- The tray of a battery pack that beginners slide into a toy drone by hand, many times. It must refuse to go in upside down.
- Datum: the bay's floor on its centre line, at the tail end; distances run inward from there.
- Bay: 10.6 mm high from floor to roof and 23.0 mm wide, narrowing over the lowest 1.2 mm to 20.6 mm at the floor. Stops at 41.5 mm. A round finger notch, 12 mm across, goes through the 1.1 mm floor at the tail.
- Cell: 20 × 31.5 × 7.5 mm pouch that may swell by a tenth in thickness.
- Plug: 4.8 × 2.8 mm, lower corners cut 0.9 mm, axis 7.95 mm above the floor. A groove on each side of it lies between 40.4 and 41.5 mm.
- A flat cover with a latch closes the tray, its underside 9.35 mm and its top 10.4 mm above the floor.
- 200,000 a year.

A soft cell needs a stiff box that leaves it room. The tray is injection moulded in ABS, parted at its rim, with 1.05 mm walls. Inside it is 8.25 mm deep: 7.5 for the cell and 0.75 for swelling.

Its lower edges are bevelled to match the bay's. Turned over, the pack presents its square upper edges, 22.9 mm apart, to a floor only 20.6 mm wide. The roof leaves it 0.25 mm to rise, too little to climb the bevels, and it stops at the mouth.

The plug drops into a notch in the front wall with the same two cut corners, and its grooves take the wall. The plug can thus sit only one way up, and the wall takes the push and pull of plugging. The front corners are bevelled to find the bay.

A low wall across the floor, 12 mm wide, stops the cell from sliding toward the tail. Under the tail end a ridge 8 mm wide hangs into the finger notch, where a thumb can pull the pack out.

The part in CadQuery (millimetres):

```python
"""Battery case, drawn where it lies in the drone.

The brief's datum is at (0, 32.9, 9.9); inward is -y, up is +z, and +x is the drone's left.
"""

import cadquery as cq

BODY = [(11, -35.5), (15.7, -29.5), (16.2, -8.5), (14, -2.5), (14, 4), (16.6, 13), (15.3, 30.7), (12.3, 32.9)]
TAIL = BODY[-1][1]
CELL, CELL_Y = (20, 31.5, 7.5), 10.6           # pouch cell 752030
PACK_WALL, SWELL = 1.05, 0.75
KEEL, BAY_FLOOR, KEEL_BEVEL = 8.8, 9.9, 1.2    # the bay is a trough in the belly; its bevels refuse a pack that is upside down
CASE_W, CASE_FRONT, CASE_LOW, CASE_NOSE = 22.9, -8.6, BAY_FLOOR + 0.05, 0.8
CASE_TOP = CASE_LOW + PACK_WALL + CELL[2] + SWELL
PLUG = (4.8, 7, 2.8)
PLUG_KEY = 0.9
PLUG_Z = CASE_TOP - PLUG[2] / 2


def both_sides(half):
    """The whole outline, anticlockwise, from its left half."""
    return [*half, *[(-x, y) for x, y in reversed(half)]]


def rectangle(x0, x1, y0, y1):
    return [(x0, y0), (x1, y0), (x1, y1), (x0, y1)]


def set_in(points, by):
    """An anticlockwise polygon with every side moved inward."""
    corners = [cq.Vector(*p) for p in points]
    normals = [cq.Vector(0, 0, 1).cross((b - a).normalized()) for a, b in zip(corners, corners[1:] + corners[:1])]
    return [p + (m + n) * (by / (1 + m.dot(n))) for p, m, n in zip(corners, normals[-1:] + normals[:-1], normals)]


def prism(points, *levels):
    """A drafted prism on a polygon. Each level is a height, and how far the sides stand in there."""
    sections = [
        cq.Wire.makePolygon([p + cq.Vector(0, 0, z) for p in set_in(points, by)], close=True)
        for z, by in levels
    ]
    return cq.Workplane(obj=cq.Solid.makeLoft(sections, True))


def case_outline():
    return both_sides([(CASE_W / 2 - CASE_NOSE, CASE_FRONT), (CASE_W / 2, CASE_FRONT + 2 * CASE_NOSE), (CASE_W / 2, TAIL)])


def case_skin(wall=0.0):
    """The case's outside, bevelled round its floor; with a wall, the room in it."""
    bevel = KEEL_BEVEL - 0.6 * wall
    return prism(case_outline(), (CASE_LOW + wall, wall + 0.1), (CASE_TOP, wall)).intersect(
        prism(
            rectangle(-CASE_W / 2, CASE_W / 2, CASE_FRONT, TAIL + 3),
            (CASE_LOW + wall, wall + 0.1 + bevel),
            (CASE_LOW + wall + bevel + 1, wall - 0.9),
            (CASE_TOP, wall - 1),
        )
    )


def plug_outline(by=0.0):
    """The battery plug, seen along its pins."""
    half, top = PLUG[0] / 2, PLUG[2] / 2
    return set_in(both_sides([(half - PLUG_KEY, -top), (half, PLUG_KEY - top), (half, top)]), -by)


def plug_notch():
    """It takes the plug one way up only."""
    return (
        cq.Workplane("XZ", origin=(0, CASE_FRONT, PLUG_Z))
        .polyline(plug_outline(0.02))
        .close()
        .extrude(1.5, both=True)
    )


def make_battery_case():
    return (
        case_skin()
        .cut(case_skin(PACK_WALL))
        .cut(plug_notch())
        # the cell's end stop
        .union(prism(rectangle(-6, 6, CELL_Y + CELL[1] / 2 + 0.5, CELL_Y + CELL[1] / 2 + 1.7), (CASE_LOW + 0.5, 0), (CASE_LOW + 3.5, 0.03)))
        # a ridge for the thumb, in the belly's notch
        .union(prism(rectangle(-4, 4, TAIL - 1.2, TAIL - 0.1), (KEEL, 0.1), (CASE_LOW, 0)))
    )


result = make_battery_case()
```
